Some 44.2 million of these sheets a year, 1104 to a motor, build up the iron teeth of a servo motor's stator. Twelve wound teeth close into a ring, which must hold together before a frame with a 75.0 mm bore is shrunk onto it with 0.09 mm of interference; a fixture has to set the ring's angle. Measured from the motor's axis, with the tooth along y, the rotor has a radius of 23 mm and needs a 0.5 mm air gap. An insulating cap at each end locates by two 1.5 mm pegs at (±1.7, 34.2) in separate end sheets, whose holes run on through the stack. Each slot side must take 21 mm² of winding behind a 0.35 mm liner. The tooth carries 8.6 µWb of magnet flux per millimetre of stack, alternating at 250 Hz at rated speed and 500 Hz at most, and half of it returns each way through the back.

Flux sets the widths. A 7 mm tooth runs at 8.6 / 7 = 1.2 T, and the back, with half the flux, at 4.3 / 3.7 = 1.2 T where it is narrowest, at the notched joints. Both leave room for the field of the winding. The tip widens to 10 mm to gather flux, and leaves about 2.2 mm between neighbours.

The material is 0.5 mm M400-50A, stamped one tooth a stroke from strip with bonding varnish. Thinner sheet would lose less at 500 Hz but needs more strokes for the same stack.

Each side of the back has half of a joint: a round tongue of 0.8 mm radius on one, a groove 0.02 mm larger on the other, so the teeth find each other as the ring closes. Small notches at the outer corners meet to form a groove for a weld bead below the surface. A 1 mm radius groove in the middle of the back takes the fixture's key. Two 1.6 mm holes continue those that take the cap's pegs in the end sheets, and slot corners have 0.7 mm radii.

The part in build123d (millimetres):

```python
"""Stator lamination."""

from math import cos, radians, sin
from build123d import *

SHRINK = 0.09                                           # 0.03 of it is left at 86 C, which holds 150 N m
TEETH = 12
SHEET = 0.5
STATOR_D = 75
STATOR_BORE = 47
TOOTH_W, YOKE_Y, TIP_W, TIP_Y, NECK_Y, ROOT_R = 7, 32.3, 10, 23.8, 24.7, 0.7
TONGUE_AT, TONGUE_R, SEAM_R, CLOCK_R = 35.7, 0.8, 0.4, 1  # the joint, the groove for its weld, the groove that clocks the stator
STEP = 0.8
PEG_X = 1.7
PEG_Y = 34.2
PEG_D = 1.6


def polar(r, angle):
    return r * cos(radians(angle)), r * sin(radians(angle))


def shape(*corners):
    """A flat outline through corners (x, y) or (x, y, radius)."""
    points = [c[:2] for c in corners]
    area = sum(a[0] * b[1] - b[0] * a[1] for a, b in zip(points, points[1:] + points[:1]))
    with BuildSketch() as flat:
        Polygon(*(points if area > 0 else points[::-1]), align=None)
        for x, y, radius in (c for c in corners if len(c) == 3):
            fillet(flat.vertices().sort_by_distance((x, y, 0))[0], radius)
    return flat.sketch


def tooth_outline(end=False):
    half, side, back = 180 / TEETH, TOOTH_W / 2, (STATOR_D + SHRINK) / 2
    slot = ((12, YOKE_Y), (side, YOKE_Y, ROOT_R), (side, NECK_Y, ROOT_R), (TIP_W / 2, TIP_Y, 0.3), (TIP_W / 2, 20), (12, 20))
    if end:
        slot = ((12, YOKE_Y + STEP), (side - STEP, YOKE_Y + STEP, ROOT_R), (side - STEP, 20), (12, 20))
    with BuildSketch() as tooth:
        add(shape((0, 0), polar(STATOR_D, 90 - half), polar(STATOR_D, 90 + half)))
        Circle(back, mode=Mode.INTERSECT)
        Circle(STATOR_BORE / 2, mode=Mode.SUBTRACT)
        for way in (1, -1):
            add(shape(*[(way * c[0], *c[1:]) for c in slot]), mode=Mode.SUBTRACT)
        with Locations(polar(TONGUE_AT, 90 + half)):
            Circle(TONGUE_R)
        with Locations(polar(TONGUE_AT, 90 - half)):
            Circle(TONGUE_R + 0.02, mode=Mode.SUBTRACT)
        with Locations(polar(back, 90 - half), polar(back, 90 + half)):
            Circle(SEAM_R, mode=Mode.SUBTRACT)
        with Locations((0, back)):
            Circle(CLOCK_R, mode=Mode.SUBTRACT)
    return tooth.sketch


end = False

with BuildPart() as lamination:
    extrude(tooth_outline(end), amount=SHEET)
    with Locations((PEG_X, PEG_Y), (-PEG_X, PEG_Y)):
        Hole(PEG_D / 2)

result = lamination.part
```
